Two of these hold each electronics shelf of a rover down on its supports.

- Floor's top to shelf's underside: 47 mm.
- An M3 x 10 screw comes up through the 5 mm floor, and another down through the 5 mm shelf, both on the pillar's axis.
- Nearest neighbour: a motor mounting 8.5 mm from that axis.
- A loaded shelf weighs about 0.3 kg. A hard bump of 87 m/s² tries to lift it off, shared by two pillars.
- The shelf comes out for service, so the upper thread must last.
- Quantity: 80 yearly.

The load is small: 0.3 x 87 / 2 = 13 N of pull on each pillar. What matters is the length, since the pillar must match the shelf's other supports, and threads that survive service.

I use 8 mm round bar in 6061-T6. It leaves 2.5 mm of metal around an M3 thread and keeps 4.5 mm clear of the motor mounting. Bright bar needs no turning on its outside. It is sawn slightly long, then each end is faced in a collet to bring the length to 47 mm.

Both ends are drilled 10 mm and tapped 8 mm deep. The screws reach in 5 mm, so they can't bottom before they clamp. A 0.3 mm chamfer on each rim takes off the burr and keeps the edge from biting into the plastic plates.

The part in FreeCAD (millimetres):

```python
"""Shelf pillar."""

import math
import FreeCAD as App
import Part
from FreeCAD import Vector

SHEET = 5
CLEARANCE = 28
FLOOR_Z = CLEARANCE + SHEET
TYRE_D = 125
AXLE_Z = TYRE_D / 2
BLOCK_ABOVE = 17.5
LEAD_IN = 0.3
SHELF_Z = AXLE_Z + BLOCK_ABOVE
PILLAR_D = 8
PILLAR_L = SHELF_Z - FLOOR_Z
PILLAR_TAP_DEPTH = 8
PILLAR_DRILL_DEPTH = 10


def drilled(d, depth):
    """A blind hole with its 118 degree point, down from z = 0."""
    point = d / 2 / math.tan(math.radians(59))
    hole = Part.makeCylinder(d / 2, depth, Vector(0, 0, -depth))
    tip = Part.makeCone(0, d / 2, point, Vector(0, 0, -depth - point))
    return hole.fuse(tip).removeSplitter()


core = drilled(2.5, PILLAR_DRILL_DEPTH)
pillar = Part.makeCylinder(PILLAR_D / 2, PILLAR_L)
pillar = pillar.makeChamfer(LEAD_IN, [e for e in pillar.Edges if isinstance(e.Curve, Part.Circle)])

tap = Part.makeCylinder(1.5, PILLAR_TAP_DEPTH, Vector(0, 0, -PILLAR_TAP_DEPTH))  # M3
for tool in (core, tap):
    pillar = pillar.cut(tool.translated(Vector(0, 0, PILLAR_L)))
    pillar = pillar.cut(tool.rotated(Vector(0, 0, 0), Vector(1, 0, 0), 180))

result = pillar.removeSplitter()
Part.show(result)
```
